The camera gimbal of our drone rests on four rubber dampers, and this plate carries them. The datum is the gimbal's vertical pan axis, with y forward.

Four M3 pillars come down to the plate's top face at (±40, 0) and (±40, -65) mm. The dampers stand on top at (±43, -42) and (±32, 42); each snaps by a 7 mm neck into a panel 2 mm thick. The pan motor, 36 mm in diameter, hangs down through the plate on the axis and can sway 4 mm any way. The gimbal's turning arm passes 11 mm under the plate's lower face.

The gimbal weighs 0.8 kg, and landings reach 3 g. We build 150 aircraft a year and have no budget for tooling.

The dampers' necks fix the thickness at 2 mm, and everything else lies in one plane, so this is a flat routed plate. Phenolic laminate is cheap and light, and needs no tooling. In a 3 g landing the gimbal puts 0.8 x 29.4 = 24 N on it, about 6 N a damper. Each rear damper stands within 25 mm of a pillar, so the spans are short at the back; the front pair overhangs by 42 mm and is the place to check for flutter.

The outline runs round the eight holes at a distance of 8 mm. That leaves 4.5 mm of material beside each 7 mm damper hole. The central hole is 46 mm, so the motor has 5 mm all round and still clears by 1 mm at full sway. Behind it is a rounded window of 40 x 28 mm. The pillar holes are 3.4 mm, for M3 screws from below.

The model, in CadQuery:

```python
"""Damper plate."""

import cadquery as cq

CLEAR = {2: 2.4, 2.5: 2.9, 3: 3.4, 4: 4.2}
PLATE = 2
RAIL_X = 30
CLAMP_SCREW = 10
CARRIER_YS = (27, 92)
POST_X = RAIL_X + CLAMP_SCREW
CARRIERS = [(x, y) for x in (-POST_X, POST_X) for y in CARRIER_YS]
PAN_Y = 92
DAMPER_NECK = 7
DAMPER_Y, DAMPER_BACK_X, DAMPER_FRONT_X = 42, 43, 32  # from the pan axis; the rear pair stands clear of the two payload rails, which run fore and aft above the plate at x = -30 and 30
DAMPERS = [(side * x, y) for side in (-1, 1) for x, y in ((DAMPER_BACK_X, -DAMPER_Y), (DAMPER_FRONT_X, DAMPER_Y))]
DAMPER_PLATE_HOLE = 46
DAMPER_EAR = 8

CARRIER_HOLES = [(x, y - PAN_Y) for x, y in CARRIERS]

back = CARRIER_HOLES[0][1]
outline = [(-POST_X, back), (POST_X, back), DAMPERS[2], (POST_X, 0), DAMPERS[3], DAMPERS[1], (-POST_X, 0), DAMPERS[0]]
window = (
    cq.Workplane("XY")
    .center(0, -DAMPER_Y - DAMPER_EAR)
    .rect(40, 28)
    .extrude(PLATE)
    .edges("|Z")
    .fillet(8)
)
plate = (
    cq.Workplane("XY")
    .polyline(outline)
    .close()
    .offset2D(DAMPER_EAR, "arc")
    .extrude(PLATE)
    .cut(window)
    .cut(cq.Workplane("XY").circle(DAMPER_PLATE_HOLE / 2).extrude(PLATE))
    .cut(cq.Workplane("XY").pushPoints(CARRIER_HOLES).circle(CLEAR[3] / 2).extrude(PLATE))
    .cut(cq.Workplane("XY").pushPoints(DAMPERS).circle(DAMPER_NECK / 2).extrude(PLATE))
)

result = plate
```
